- Upper clamping plate of a quadcopter, which also carries its control boards and forms the tail floor.
- Origin at the craft's middle, tail toward +y.
- Underneath: four arms, 38° from the x axis. They must slide out lengthwise while the boards stay mounted.
- Knurled M3 nuts, 4.25 mm over the knurl's body, are pressed in from above at (±8.5, ±6.7) and (±23.8, ±18.6).
- Boards: four upright M3 countersunk screws, heads 6 mm across, at (±15.25, ±15.25). These points lie over the arms.
- Video transmitter: M2 on a 20 mm square, centred near y = 46.
- Posts on top at (±15, 26.6) and (±12.2, 65.7), M3 from below; the tail pair takes up to 25 N.
- Other posts, 6 mm hexagons, pass in front at (±15, −26.6).
- 800 a year, at low cost.

The arms must slide out under mounted boards, so nothing may hang below this plate where they run. The board screws therefore enter from below into countersinks 6.8 mm across, which sink the heads 0.2 mm under the surface. In 3 mm sheet that leaves 1.2 mm of straight hole.

Phenolic laminate, routed, suits the cost and the flat shape. The plate is cut underside up, so the board holes and their countersinks share one zero.

Nut holes are 4.2 mm, to give the knurl something to bite. Lobes follow the arms out to about 37 mm. The front edge stops more than 1.5 mm short of the passing posts.

The transmitter gets slots of 7 x 2.2 mm, so it can shift fore and aft. They also weaken the tail: 25 N × 33 mm on the remaining 50 mm³ gives about 17 MPa, well within the sheet's 120 MPa. A 6 mm hole sits at the centre.

The model, in CadQuery:

```python
"""Rear plate."""

import math
import cadquery as cq

ARM_ANGLE = 38  # from the cross axis
ARM_WAYS = (ARM_ANGLE, 180 + ARM_ANGLE, -ARM_ANGLE, 180 - ARM_ANGLE)  # of Arm-1 to Arm-4
CLAMP_AT = (10.8, 30.2)  # inner and outer clamp screw, along the arm
STACK_PITCH = 30.5  # flight stack standard 30.5 x 30.5, M3
VTX_PITCH = 20  # video transmitter standard 20 x 20, M2
VTX_Y = 46
END_POST = (12.2, 65.7)  # standoffs at the tail
MID_POST = (15, 26.6)  # standoffs before and behind the stack
CLEAR_D = 3.2  # ISO 273, fine
SUNK_HEAD = (6, 0.2)  # DIN 7991, 90 degrees: diameter, rim
PRESS_HOLE = 4.2
SINK_D = SUNK_HEAD[0] + 2 * SUNK_HEAD[1]  # the countersink that leaves the head flush
STACK_SUNK = 0.2  # keeps a stack screw's head clear of the arm that slides under it
STACK_SINK_D = SINK_D + 2 * STACK_SUNK
CORNER_R = 2
PLATE_T = 3
PLATE_CHAMFER = 0.5
LOBE_TIP, LOBE_SHOULDER, LOBE_W = 37.6, 34.6, 12  # along and across the arm
WAIST = (21, 4.8, 3)  # between a front and a rear lobe
CLAMP_END = [(0, 18.3, 40), (14.5, 20.4, 10)]  # where this plate stops beyond the clamp, at the front
TAIL_NECK = 18.8  # half width
TAIL_ROOT = (TAIL_NECK, 33.5, 3)
TAIL = [(TAIL_NECK, 38, 3), (20.1, 42, CORNER_R), (16.2, 69.2, 4), (9.7, 71.1, 5), (0, 68, 12)]
CENTRE_HOLE = 6
VTX_SLOT = (7, 2.2)


def turned(x, y, angle):
    c, s = math.cos(math.radians(angle)), math.sin(math.radians(angle))
    return x * c - y * s, x * s + y * c


def pair(x, y):
    return [(-x, y), (x, y)]


def four(x, y):
    return pair(x, -y) + pair(x, y)


def forward(corners):
    """The same run of corners on the other side of the cross axis."""
    return [(x, -y, r) for x, y, r in reversed(corners)]


def both_sides(half):
    return half + [(-x, y, r) for x, y, r in reversed(half) if x]


CLAMP_HOLES = [turned(along, 0, way) for way in ARM_WAYS for along in CLAMP_AT]
STACK_HOLES = four(STACK_PITCH / 2, STACK_PITCH / 2)
REAR_POSTS = [p for x, y in (MID_POST, END_POST) for p in pair(x, y)]
VTX_SLOTS = [(x, VTX_Y + y) for x, y in four(VTX_PITCH / 2, VTX_PITCH / 2)]
LOBE = [(*turned(along, across, ARM_ANGLE), r) for along, across, r in
        ((LOBE_SHOULDER, -LOBE_W / 2, CORNER_R), (LOBE_TIP, 0, 3), (LOBE_SHOULDER, LOBE_W / 2, 3))]


def outline(corners):
    """A polygon with each corner rounded to its own radius."""
    points = [(x, y) for x, y, _ in corners]
    shape = cq.Sketch().polygon(points + points[:1])
    for x, y, r in corners:
        shape = shape.vertices(cq.selectors.NearestToPointSelector((x, y, 0))).fillet(r).reset()
    return shape


def rear_outline():
    return outline(both_sides([*forward([WAIST, *LOBE, *reversed(CLAMP_END)]), WAIST, *LOBE, TAIL_ROOT, *TAIL]))


TOP = cq.Workplane("XY", origin=(0, 0, PLATE_T))
UNDERSIDE = cq.Workplane(cq.Plane(origin=(0, 0, 0), xDir=(1, 0, 0), normal=(0, 0, -1)))

plate = (
    cq.Workplane("XY")
    .placeSketch(rear_outline())
    .extrude(PLATE_T)
    .faces("|Z")
    .edges()
    .chamfer(PLATE_CHAMFER)
    .copyWorkplane(TOP)
    .pushPoints(VTX_SLOTS)
    .slot2D(*VTX_SLOT, angle=90)
    .cutBlind(-PLATE_T)
    .pushPoints([(0, 0)])
    .hole(CENTRE_HOLE)
    .pushPoints(CLAMP_HOLES)
    .hole(PRESS_HOLE)
    .pushPoints(REAR_POSTS)
    .hole(CLEAR_D)
    # The stack screws are sunk into the underside, so that an arm slides out below them
    .copyWorkplane(UNDERSIDE)
    .pushPoints(STACK_HOLES)
    .cskHole(CLEAR_D, STACK_SINK_D, 90)
)

result = plate
```
